This part holds motor, screw and slider on a micro servo's circuit board; x and y count from the board's centre, h from its top. The screw, at y 2.85 and h 3.4, has a 3 x 1 mm ball bearing from x -9.6 between two 1.5 mm clamping rings, a 1.2 mm journal from x 11 and an 8.45 mm gear from x 12.9; its slider, 4.7 long and 2.85 wide with a 1 mm tab above h 4.5, travels 13.5 about x 1.7, with stops 0.5 beyond. A 6 mm motor at y -2.275, h 3.4, its face at x 11.2, enters from behind with a 2.95 mm pinion and is then bonded with epoxy from below; the board offers 0.9 mm screws at (3.2, -5.6), (10.75, ±5.65) and (-8.9, 5.35), a 1 mm hole at (-9.1, 0.7) and a slot at (7.25, 0), the rod load peaks at 4.3 N, the air can be damp, and 60,000 are needed yearly.

Everything here must lie in line, so one moulding carries it all. Nylon is tough enough to stretch over motor and bearing. The mould parts at the board's face, with 0.6° of draft and pins from both ends for the screw's bores.

The cavity is 19.3 mm long, which leaves the 4.7 mm slider its stroke and about 0.5 mm to each stop. The bearing's pocket is open at the top, and two beads narrow it to 2.85 mm to keep the 3 mm ring down. At the front the journal runs in a 1.25 mm bore. A rib lengthens this bore and ends 0.45 mm short of the gear, since nylon swells in damp air.

Two hoops with a 5.9 mm seat draw the motor into a 6 mm bed. Their 0.1 mm of grip eases as nylon creeps and swells, so epoxy in the windows under them keys the motor to the frame. Windows below them let the core form their undersides without a slide. A low end wall stops the motor, and a round dip in its top, cut to 3.4 mm diameter, lets the pinion pass. Two 0.95 mm pegs locate the frame, and four 2.4 mm bosses take the screws.

CAD program (build123d, mm):

```python
"""Frame."""

from math import isclose, radians, sin, tan
from build123d import *

draft_angle = 0.6  # degrees, on the moulding's walls; the bearing's pocket, the motor's stop and small bores have none
lead_in = 0.1  # chamfer of the pilot holes and the bearing's pocket; the pegs' ends have twice this
board_w = 19
dowels = [(-9.1, 0.7), (7.25, 0)]  # two pegs locate the frame on the board
dowel_d = 0.95
dowel_l = 0.55
module = 0.25
pinion_teeth, gear_teeth = 9, 32
gear_x = 12.9
centres = module * (pinion_teeth + gear_teeth) / 2
axis_h = 3.4
screw_y = 2.85
motor_y = screw_y - centres
bearing_x = -9.6
bearing_d = 3
bearing_w = 1
wall = 0.6
housing_rear, housing_front, housing_w, housing_h = -10.2, 12, 4.3, 5.3
housing_corner_r, housing_edge_r = 0.4, 0.15
ledge_w, ledge_h = 0.6, 0.8  # along the housing's foot, behind the motor
cavity_rear, cavity_front, slot_w, slot_corner_r = -7.95, 11.35, 1.4, 0.3
pocket_play, pocket_d = 0.04, 2.96
throat_w, throat_top, throat_ramp = 2.85, 0.7, 0.5  # two beads close over the bearing and keep it down
front_bore, front_mouth, rear_bore = 1.25, 0.15, 2  # the front bore runs greased, just under 1 long, on the ground 1.2 journal
snout_w, snout_end = 2.5, gear_x - 0.45  # a rib that lengthens that bore; it ends clear of the gear, as nylon swells in damp air
cradle_rear, cradle_front, cradle_y, cradle_h, cheek_h = 2, 11.8, -6.05, 2.1, 3
seat_d = 5.9  # the hoops stretch over the 6 mm can, and draw it down into a bed of its own size
pinion_way_d = 3.4  # a dip in the wall that stops the can
hoop_xs, hoop_w, hoop_edge_r = (5.1, 9.4), 1.3, 0.12
hoop_root_angle = 25  # where a hoop leaves the can for the housing
crown_w, crown_rise, crown_angle, channel_w = 2.7, 0.7, 82, 1.5
boss_d, boss_front_x, boss_front_y, pilot_d, boss_blend_r = 2.4, 10.75, 5.65, 0.7, 0.5
bosses = [(3.2, -5.6), (boss_front_x, -boss_front_y), (boss_front_x, boss_front_y), (-8.9, 5.35)]
hoop_end_y = screw_y - housing_w / 2 + wall / 2
motor_x = 11.2
motor_d = 6
TOP = (Align.CENTER, Align.CENTER, Align.MAX)
UPRIGHT = (Align.CENTER, Align.MIN)
lean = tan(radians(draft_angle))


def span(x0, x1, y0, y1, radius=0):
    """A rectangle between two x and two y."""
    with BuildSketch(mode=Mode.PRIVATE) as sketch:
        with Locations(((x0 + x1) / 2, (y0 + y1) / 2)):
            if radius:
                RectangleRounded(x1 - x0, y1 - y0, radius)
            else:
                Rectangle(x1 - x0, y1 - y0)
    return sketch.sketch


def turned(*outline):
    """A body of revolution about Z from its (radius, z) outline."""
    with BuildPart(mode=Mode.PRIVATE) as body:
        with BuildSketch(Plane.XZ):
            Polygon(*outline, align=None)
        revolve(axis=Axis.Z)
    return body.part


def hoop_bands():
    """The two drafted slices of the frame in which the hoops and the windows under them lie."""
    with BuildPart(mode=Mode.PRIVATE) as bands:
        with BuildSketch(Plane.XZ):
            with Locations(*[(x, 0) for x in hoop_xs]):
                Trapezoid(hoop_w, axis_h + motor_d, 90 - draft_angle, align=UPRIGHT)
        extrude(amount=board_w, both=True)
    return bands.part


def hoop_outline():
    """The outside of a hoop, seen along the motor: a leg, an arch and a flat crown."""
    r = seat_d / 2 + wall
    with BuildSketch(mode=Mode.PRIVATE) as outline:
        with Locations((motor_y, axis_h)):
            Circle(r)
        add(span(-board_w, board_w, -r, axis_h), mode=Mode.SUBTRACT)
        Polygon((motor_y - r - lean * axis_h, 0), (motor_y + r, 0), (motor_y + r, axis_h), (motor_y - r, axis_h), align=None)
        with Locations((motor_y, axis_h)):
            Trapezoid(crown_w + 2 * r / tan(radians(crown_angle)), seat_d / 2 + crown_rise, crown_angle, align=UPRIGHT)
        fillet([v for v in outline.vertices() if v.Y > axis_h + r / 2], housing_edge_r)
        add(span(hoop_end_y, board_w, -r, board_w), mode=Mode.SUBTRACT)
    return outline.sketch


def hoop_windows():
    """The room under each hoop, open through the floor, with the channel that lets the hoop spring."""
    r = seat_d / 2
    root_h = axis_h + r * sin(radians(hoop_root_angle))
    with BuildPart(mode=Mode.PRIVATE) as windows:
        with BuildSketch(Plane.YZ):
            with Locations((motor_y, axis_h)):
                Circle(r)
                Trapezoid(channel_w + 2 * r / tan(radians(crown_angle)), r + crown_rise - wall, crown_angle, align=UPRIGHT)
            Polygon((motor_y - r - lean * axis_h, 0), (hoop_end_y, 0), (hoop_end_y, root_h), (motor_y, root_h),
                    (motor_y, axis_h), (motor_y - r, axis_h), align=None)
        extrude(amount=housing_front)
        add(hoop_bands(), mode=Mode.INTERSECT)
    return windows.part


def slider_room():
    """The housing's cavity, open toward the board, and the slot in its roof. Its ends are the slider's hard stops."""
    half = housing_w / 2 - wall
    with BuildPart(mode=Mode.PRIVATE) as room:
        extrude(span(cavity_rear, cavity_front, screw_y - half, screw_y + half), amount=housing_h - wall, taper=draft_angle)
        extrude(span(cavity_rear, cavity_front, screw_y - slot_w / 2, screw_y + slot_w / 2, slot_corner_r), amount=housing_h, taper=draft_angle)
        under_bearing = span(housing_rear + wall, cavity_rear - wall, screw_y - half, screw_y + half)  # cored out against sink
        extrude(under_bearing, amount=axis_h - bearing_d / 2 - wall, taper=draft_angle)
    return room.part


def pilot_holes():
    r = pilot_d / 2
    with BuildPart(mode=Mode.PRIVATE) as holes:
        with Locations(*bosses):
            add(turned((0, 0), (r + lead_in, 0), (r, lead_in), (r, cradle_h), (0, cradle_h)))
    return holes.part


def screw_bores():
    """The plain bearing in the front wall, and the passage through both walls of the ball bearing's pocket."""
    r = front_bore / 2
    with BuildPart(mode=Mode.PRIVATE) as bores:
        with Locations(Location((0, screw_y, axis_h), (0, 90, 0))):
            add(turned((0, cavity_front - wall), (r, cavity_front - wall), (r, snout_end - front_mouth),
                       (r + front_mouth, snout_end), (0, snout_end)))
            add(turned((0, housing_rear), (rear_bore / 2, housing_rear), (rear_bore / 2, cavity_rear + wall), (0, cavity_rear + wall)))
    return bores.part


def ledge():
    with BuildPart(mode=Mode.PRIVATE) as step:
        extrude(span(housing_rear, cradle_rear + wall, screw_y - housing_w / 2 - ledge_w, screw_y, housing_corner_r), amount=ledge_h, taper=draft_angle)
        fillet(step.faces().sort_by(Axis.Z)[-1].edges(), housing_edge_r)
    return step.part


with BuildPart() as housing:
    extrude(span(housing_rear, housing_front, screw_y - housing_w / 2, screw_y + housing_w / 2, housing_corner_r),
            amount=housing_h, taper=draft_angle)
    fillet(housing.faces().sort_by(Axis.Z)[-1].edges(), housing_edge_r)
    with BuildSketch(Plane.YZ.offset(bearing_x - pocket_play / 2)):  # seat for the 681 bearing, open at the top
        with Locations((screw_y, axis_h)):
            Circle(pocket_d / 2)
            mouth = (bearing_d + pocket_play) / 2
            side = [(throat_w / 2, 0), (throat_w / 2, throat_top), (mouth, throat_top + throat_ramp), (mouth, housing_h)]
            Polygon(*side, *[(-y, h) for y, h in reversed(side)], align=None)
    extrude(amount=bearing_w + pocket_play, mode=Mode.SUBTRACT)
    chamfer(housing.faces().sort_by(Axis.Z)[-1].inner_wires()[0].edges(), lead_in)

with BuildPart() as snout:
    extrude(span(cavity_front + lead_in, snout_end, screw_y - snout_w / 2, screw_y + snout_w / 2, housing_corner_r),
            amount=axis_h + snout_w / 2, taper=draft_angle)
    fillet(snout.faces().sort_by(Axis.Z)[-1].edges(), housing_edge_r)

with BuildPart() as hoops:
    extrude(Plane.YZ * hoop_outline(), amount=housing_front)
    add(hoop_bands(), mode=Mode.INTERSECT)
    sides = [face for face in hoops.faces() if abs(face.normal_at().X) > 0.9]
    fillet([e for face in sides for e in face.edges() if e.center().Z > wall and e.center().Y < hoop_end_y - lead_in], hoop_edge_r)

with BuildPart() as cheek:  # the wall that ties the two hoops together
    extrude(Plane.YZ.offset(hoop_xs[0]) * hoop_outline(), amount=hoop_xs[1] - hoop_xs[0])
    extrude(span(cradle_rear, cradle_front, -board_w, motor_y), amount=cheek_h, mode=Mode.INTERSECT)

with BuildPart() as frame:
    with BuildSketch() as cradle:  # with the four bosses blended into it
        far_side = screw_y + housing_w / 2
        add(span(cradle_rear, cradle_front, bosses[0][1], screw_y))
        add(span(bosses[0][0], boss_front_x, cradle_y, far_side))
        add(span(bosses[-1][0], boss_front_x, screw_y, far_side))
        with Locations(*bosses):
            Circle(boss_d / 2)
        between = cradle.vertices().filter_by_position(Axis.X, bosses[-1][0], boss_front_x)
        fillet([v for v in between if isclose(v.Y, cradle_y) or isclose(v.Y, far_side)], boss_blend_r)
    extrude(amount=cradle_h)
    draft(frame.faces().filter_by(Plane.XY, reverse=True), Plane.XY, draft_angle)
    fillet(frame.faces().sort_by(Axis.Z)[-1].edges(), housing_edge_r)
    add(cheek.part)
    with BuildSketch(Plane.YZ):  # the motor's bed; the wall at its end stops the can
        with Locations((motor_y, axis_h)):
            Circle(motor_d / 2)
    extrude(amount=motor_x, mode=Mode.SUBTRACT)
    with Locations((motor_x, motor_y, axis_h)):  # lets the pinion pass
        Cylinder(pinion_way_d / 2, 4 * wall, rotation=(0, 90, 0), mode=Mode.SUBTRACT)
    add(hoops.part)
    add(hoop_windows(), mode=Mode.SUBTRACT)
    add(housing.part)
    add(snout.part)
    add(ledge())
    add(slider_room(), mode=Mode.SUBTRACT)
    add(screw_bores(), mode=Mode.SUBTRACT)
    add(pilot_holes(), mode=Mode.SUBTRACT)
    with Locations(*dowels):
        Cylinder(dowel_d / 2, dowel_l, align=TOP)
    chamfer(frame.edges().group_by(Axis.Z)[0], 2 * lead_in)

result = frame.part
```
